Wanted: the knob that draws the bolts of a home safe and then serves to pull the door open.

- Datum: the shaft's axis, with z = 0 on the outer face of its 12 mm collar, z toward the user.
- The shaft ends in a 5.2 mm steel spigot, 12 mm long, with a diamond knurl from z 2 to 11.
- The knob turns 90 degrees in a round well, 51.6 mm wide at z 0 and 52 mm at its mouth. The panel's face is at z 10.5.
- Finger and thumb must reach a grip inside the well.
- It must stand a 2 N m twist and a 200 N pull.
- Visible part, dry rooms, 20,000 a year.

The knob is ABS, moulded straight over the knurled spigot, so it needs no screw or separate insert. At 2 N m the plastic round the knurl sees 2000 / (2π × 2.6² × 9) = 5 MPa in shear. A 200 N pull adds about 1.4 MPa.

A 49 mm disc leaves at least 1.3 mm to the well all round. Its dome rises to 9 mm, just below the panel's face. Across it runs an arched bar, at mid-length about 16.5 mm wide where it rises from the dome and 10 mm at the top, which leaves about 16 mm of disc on each side for finger and thumb. The bar's crest is at 15.5 mm, 5 mm above the panel, so it can be found by touch. Its edges are rounded by 1 mm.

The shell is 2 mm thick and open at the back, to avoid sink marks. A 12 mm hub surrounds the spigot and runs on into the bar, which leaves 3.5 mm of plastic over the spigot's end. Silver paint finishes it.

The model, in CadQuery:

```python
"""Knob."""

import cadquery as cq

WALL = 2
KNOB_D = 49
KNOB_RIM, KNOB_DOME, BAR_CREST, BAR_FOOT, BAR_TOP = 6.5, 9, 15.5, 21, 10  # three heights from the shaft's collar, then the bar's widths at z 5.5, inside the disc, and at z 16
COLLAR = (12, 2)
SPIGOT_D, SPIGOT_L = 5.2, 12  # the weak link: a forced knob twists off at about 10 N m, and the door stays locked


def knob_form(inset):
    """The knob's domed disc and arched grip bar, inset all round."""
    r = KNOB_D / 2 - inset

    def dome(radius, crest):
        rim, drop = radius - 0.2, crest - KNOB_RIM
        return (
            cq.Workplane("XZ")
            .lineTo(0, crest - inset)
            .radiusArc((rim, KNOB_RIM - inset), (rim**2 + drop**2) / (2 * drop))
            .lineTo(radius, 0)
            .close()
            .revolve(360, (0, 0), (0, 1))
        )

    foot, top, high = BAR_FOOT / 2 - inset, BAR_TOP / 2 - inset * 0.8, BAR_CREST + 0.5
    shoulder = KNOB_RIM - 1 - inset
    bar = (
        cq.Workplane("XZ")
        .moveTo(-foot, 1)
        .lineTo(foot, 1)
        .lineTo(foot, shoulder)
        .sagittaArc((top, high), 0.6)
        .lineTo(-top, high)
        .sagittaArc((-foot, shoulder), 0.6)
        .close()
        .extrude(r, both=True)
        .intersect(dome(r - 0.5, BAR_CREST))
    )
    if not inset:
        # the two long edges along the crest
        bar = (
            bar.edges()
            .filter(lambda edge: edge.Center().z > KNOB_DOME and abs(edge.Center().x) > BAR_TOP / 2)
            .fillet(1)
        )
    return bar.union(dome(r, KNOB_DOME))


hub = cq.Workplane("XY").circle(COLLAR[0] / 2).extrude(KNOB_DOME, taper=-1)
hub_top = (
    cq.Workplane("XY", origin=(0, 0, KNOB_DOME))
    .circle((COLLAR[0] + 0.3) / 2)
    .extrude(BAR_CREST - KNOB_DOME, taper=-1)
    .intersect(knob_form(WALL / 2))
)
spigot = cq.Workplane("XY").circle(SPIGOT_D / 2).extrude(SPIGOT_L)

result = knob_form(0).cut(knob_form(WALL)).union(hub).union(hub_top).cut(spigot)
```
